Please design the outer skin of a machine's upper corner cover: the face that people see and lean on, running up the front and back over the top.

Take the machine's front plane as y = 0 and its roof's upper face as z = 0. The skin starts at z = -876, where it laps 4 mm over a lower cover whose face lies 5 mm behind the front plane. It ends at y = 528, 2 mm short of the roof sheet. A hood beside it turns from front to top with an outside radius of 45 mm, and the two must look like one surface. The skin is 262 mm wide. Two upright side plates stand behind it along its edges, 257 mm apart inside, and are joined to it for good before painting.

A hand pressing with 100 N halfway between them should not dent it more than 1 mm. Dry hall. 120 a year.

Between the side plates the sheet is a long panel 257 mm wide. Under 100 N in its middle, 2 mm steel gives 0.185 x 100 x 257²/(210,000 x 8) = 0.7 mm. A 1.5 mm sheet would give 1.7 mm, too much, so 2 mm it is.

DC01 is cut by laser as a plain rectangle about 1383 mm long and gets a single bend. With a 45 mm outside radius, to match the hood, that bend is rolled and not pressed over a sharp punch. Front and top stay flat.

There are no holes. The skin is held by its seams to the side plates, which can be ground flush, and that leaves the visible face clean. At the foot its inner face clears the lower cover by 3 mm, so the corner can be lifted away past it. It is powder coated together with the side plates after welding, so the seams are covered too.

The model, in build123d:

```python
"""Plain skin, drawn in the machine's own coordinates: the front plane is y = -930, and the roof's upper face is z = 1476."""

from build123d import *

RIGHT = (1, 0, 0)
BACK = (0, 1, 0)
UP = (0, 0, 1)
BODY_X, BODY_TOP = 740, 1476
BODY_Y = 930  # half the depth
SHEET = 2
CORNER_X, UPPER_FOOT, TOP_R = (478, BODY_X), 600, 45
ROOF_Y = 400


def outline(points):
    """A sketch through (u, v) or (u, v, corner radius)."""
    with BuildSketch() as shape:
        Polygon(*[p[:2] for p in points], align=None)
        for u, v, radius in (p for p in points if len(p) == 3 and p[2]):
            fillet(shape.vertices().sort_by_distance((u, v, 0))[0], radius)
    return shape.sketch


def folded(path, t=SHEET):
    """The section of a bent sheet along its middle line; a third number is a bend's inside radius, which is else t."""
    points = [Vector(*p[:2]) for p in path]
    ways = [(b - a).normalized() for a, b in zip(points, points[1:])]
    faces = {1: [], -1: []}
    for given, point, before, after in zip(path, points, ways[:1] + ways, ways + ways[-1:]):
        mitre = Vector(0, 0, 1).cross(before + after) * (t / 2 / (1 + before.dot(after)))
        turn, radius = before.cross(after).Z, given[2] if len(given) == 3 else t
        for side, face in faces.items():
            corner = point + mitre * side
            face.append((corner.X, corner.Y, 0 if abs(turn) < 1e-6 else radius if turn * side > 0 else radius + t))
    return outline(faces[-1] + faces[1][::-1])


def prism(axis, span, sketch, mode=Mode.ADD):
    """Extrudes a sketch over a span of an axis. Its (u, v) are (y, z) along X, (x, z) along Y and (x, y) along Z."""
    plane, way = {"X": (Plane.YZ, RIGHT), "Y": (Plane.XZ, BACK), "Z": (Plane.XY, UP)}[axis]
    extrude(Pos(Vector(way) * min(span)) * (plane * sketch), abs(span[1] - span[0]), dir=way, mode=mode)


def corner_skin():
    y, z = SHEET / 2 - BODY_Y, BODY_TOP - SHEET / 2
    prism("X", CORNER_X, folded([(y, UPPER_FOOT), (y, z, TOP_R - SHEET), (-ROOF_Y - 2, z)]))


with BuildPart() as skin:
    corner_skin()

result = skin.part
```
